- Drives the tilt of a small camera from a gearmotor, in a dry capsule without grease.
- Datum: the gearmotor's front face, measured along its shaft.
- Shaft: 2 mm across, 5 mm long, with a flat from 0.8 mm onwards that leaves 1.5 mm.
- Mating sector: part of a 32-tooth wheel in PA6, module 0.5, 20°, shift −0.3, from 1.2 to 3.2 mm. Its axis is 11 mm away.
- The camera must turn at 12/32 of the shaft's speed.
- Torque: 6 mN·m running, 21 mN·m when the camera meets a stop. At most 20 rpm, both ways.
- Room: radius 4 mm, up to a wall at 5.3 mm.
- 50,000 a year.

The ratio fixes 12 teeth. With so few, a standard 20° tooth is undercut, and a shift of about 1 − 12/17.1 = 0.3 cures it. The sector's −0.3 balances that and keeps the centres at 11 mm. The tips reach 3.65 mm, inside the 4 mm of room.

At stall the teeth push with 21/3 = 7 N. Over the sector's 2 mm that is about 23 MPa, which acetal bears, and it slides well on nylon without grease. But with sharp corners at the teeth's roots, acetal would crack there first as the camera meets its stops. So these corners have a radius of 0.1 mm, which fits in the 0.125 mm that the sector's tips leave there.

The pinion is 3.7 mm wide, more than the sector, so the mesh doesn't depend on exact placing and the D-shaped bore gets a longer grip. The bore is 0.04 mm under the shaft's diameter: it presses on, and the flat carries the torque. A cone at one end leads the shaft in.

Injection moulding forms teeth and bore in the same mould half, so they run true to each other.

CAD program (CadQuery, mm):

```python
"""Pinion. Origin on its axis, at the end with the lead-in, which sits 0.9 mm from the gearmotor's front face; z runs out along the shaft."""

import math
import cadquery as cq

MODULE = 0.5
PINION_TEETH = 12
SHIFT = 0.3
BACKLASH = 0.12
ROOT_ROUND = 0.1  # below the reach of the sector's tips
OUTPUT_D = 2
OUTPUT_FLAT = 1.5
PINION_W = 3.7


def polar(r, degrees):
    return r * math.cos(math.radians(degrees)), r * math.sin(math.radians(degrees))


def toothed(teeth, shift):
    """The outline of an involute wheel."""
    pitch, pressure = MODULE * teeth / 2, math.radians(20)
    base, root, tip = pitch * math.cos(pressure), pitch + MODULE * (shift - 1.25), pitch + MODULE * (shift + 1)
    involute = lambda a: math.tan(a) - a
    thick = MODULE * (math.pi / 2 + 2 * shift * math.tan(pressure)) - BACKLASH / 2
    half = lambda r: math.degrees(thick / (2 * pitch) + involute(pressure) - involute(math.acos(min(base / r, 1))))
    radii, step = [root + (tip - root) * k / 5 for k in range(6)], 360 / teeth
    outline = cq.Workplane("XY").moveTo(*polar(root, -teeth * step / 2))
    for k in range(teeth):
        a = (k - (teeth - 1) / 2) * step
        up, down = ([polar(r, a + s * half(r)) for r in radii[::-s]] for s in (-1, 1))
        outline = (
            outline.lineTo(*up[0])
            .spline(up[1:], includeCurrent=True)
            .lineTo(*down[0])
            .spline(down[1:], includeCurrent=True)
            .lineTo(*polar(root, a + step / 2))
        )
    return outline.close()


pinion = toothed(PINION_TEETH, SHIFT).extrude(PINION_W)
pinion = (
    pinion.faces("%EXTRUSION")
    .edges("|Z")
    .filter(lambda e: math.hypot(e.Center().x, e.Center().y) < MODULE * PINION_TEETH / 2)
    .fillet(ROOT_ROUND)  # the teeth's roots
)

# D bore, tight on the gearmotor's shaft
bore_r = OUTPUT_D / 2 - 0.02
flat_y = OUTPUT_FLAT - OUTPUT_D / 2
flat_x = math.sqrt(bore_r**2 - flat_y**2)
bore = (
    cq.Workplane("XY")
    .moveTo(-flat_x, flat_y)
    .threePointArc((0, -bore_r), (flat_x, flat_y))
    .close()
    .extrude(PINION_W)
)
lead_in = cq.Workplane(obj=cq.Solid.makeCone(OUTPUT_D / 2 + 0.3, OUTPUT_D / 2 - 0.6, 0.9))

result = pinion.cut(bore).cut(lead_in)
```
